Two of these plates stand at the root of each lifting fork on a pallet robot. They guide the fork up a pair of grooved posts and stop the pallet.

Datum: x from the pallet's stop line toward the fork's tip, z from the lift screw's axis.
- The fork's top sheet has its underside at z = 31 and starts at x = 0. A motor's mounting plate is at x = 160.
- The plate stands between the motor's side and the post's face, 12 mm apart.
- Two guide rollers run in the post: the lower at x = -26.2, z = 42 on a 10 mm stud, the upper at x = -25, z = 150 on a 13 mm eccentric collar.
- The carriage's cross plate is at x = -44.
- A small sensor sits at x = -10, on M3 screws at z = 68 and 78.
- Hanging, the fork loads each roller with 1.05 kN. The pallet may push with 425 N per plate.

Make 800 a year.

The rollers lie ahead of the stop line and the fork behind it, so the plate is an L: a foot 160 mm long welded under the top sheet, and an arm 40 mm wide rising to z = 165. The arm's rear edge at x = 0 is itself the pallet's stop.

Thickness is 10 mm, which leaves 1 mm to the motor and 1 mm to the post. The upper roller bends the arm about the lower one: 1,050 N × 108 mm = 113 N m, or about 50 MPa at the section with the lower stud's hole. S355 carries that easily.

The outline is laser-cut. The stud and collar holes are reamed, because their fit sets how level the fork hangs, and the eccentric then trims it. The front edge stays 4 mm off the cross plate.

The part in build123d (millimetres):

```python
"""Root plate. Welded under the channel, with two rollers that run in an upright; the upper one's eccentric levels the fork. Its back edge is the heel that stops a pallet.

Here that stop line is x = 205, so x is 205 more than in the brief; z is the same, and y = 0 is the middle of the plate's thickness."""

import math
from build123d import *

SWITCH_HOLES = (-8, 2)
CROSS_X = 153
CROSS_T = 8
CROSS_BACK = CROSS_X + CROSS_T
UPRIGHT_W = 38
ECCENTRIC_D = 13
STUD_D = 10
TRACK_X = UPRIGHT_W / 2
POCKET_OFFSET = 1.2
FORK_X = (205, 1335)
NUT_ROLLER_D = 62
ROOF = NUT_ROLLER_D / 2
LIFT_MOTOR_X = 365
ROOT_T = 10
ROOT_LOW = -20
ROOT_LAND = 15
PALLET_SENSOR = (195, 70)
ROOT_ROLLERS = ((CROSS_BACK + TRACK_X - POCKET_OFFSET, 42), (CROSS_BACK + TRACK_X, 150))
Y = Vector(0, 1, 0)
CUT = Mode.SUBTRACT


def outline(corners):
    """A face through corners (x, y) or (x, y, radius)."""
    points, edges, ends = [Vector(c[0], c[1]) for c in corners], [], []
    for k, corner in enumerate(corners):
        here, radius = points[k], corner[2] if len(corner) > 2 else 0
        back, on = (points[k - 1] - here).normalized(), (points[(k + 1) % len(points)] - here).normalized()
        half = math.acos(max(-1, min(1, back.dot(on)))) / 2
        run = radius / math.tan(half)
        ends.append((here + back * run, here + (back + on).normalized() * (radius / math.sin(half) - radius) if radius else None, here + on * run))
    for before, (start, crown, end) in zip(ends[-1:] + ends, ends):
        if (start - before[2]).length > 1e-6:
            edges.append(Edge.make_line(before[2], start))
        if crown is not None:
            edges.append(Edge.make_three_point_arc(start, crown, end))
    face = Face(Wire(edges))
    return face if face.normal_at().Z > 0 else -face


def rods(points, way, d, length, mode=Mode.ADD):
    add([Solid.make_cylinder(d / 2, length, Plane(Vector(p), z_dir=way)) for p in points], mode=mode)


def drill(points, way, d, depth):
    rods(points, way, d, depth, CUT)


(_, (track, high)), heel = ROOT_ROLLERS, FORK_X[0]
front, top = track - ROOT_LAND, high + ROOT_LAND
with BuildPart() as plate:
    with BuildSketch(Plane.XZ):
        add(outline([(front, ROOT_LOW + 30, 10), (front + 30, ROOT_LOW, 10), (LIFT_MOTOR_X - 60, ROOT_LOW, 30), (LIFT_MOTOR_X, ROOT_LOW + 30, 5), (LIFT_MOTOR_X, ROOF), (heel, ROOF), (heel, top, 8), (front, top, 8)]))
    extrude(amount=ROOT_T / 2, both=True)
    for (x, z), d in zip(ROOT_ROLLERS, (STUD_D, ECCENTRIC_D)):
        drill([(x, -ROOT_T / 2, z)], Y, d, ROOT_T)
    drill([(PALLET_SENSOR[0], -ROOT_T / 2, PALLET_SENSOR[1] - z) for z in SWITCH_HOLES], Y, 3, ROOT_T)

result = plate.part
```
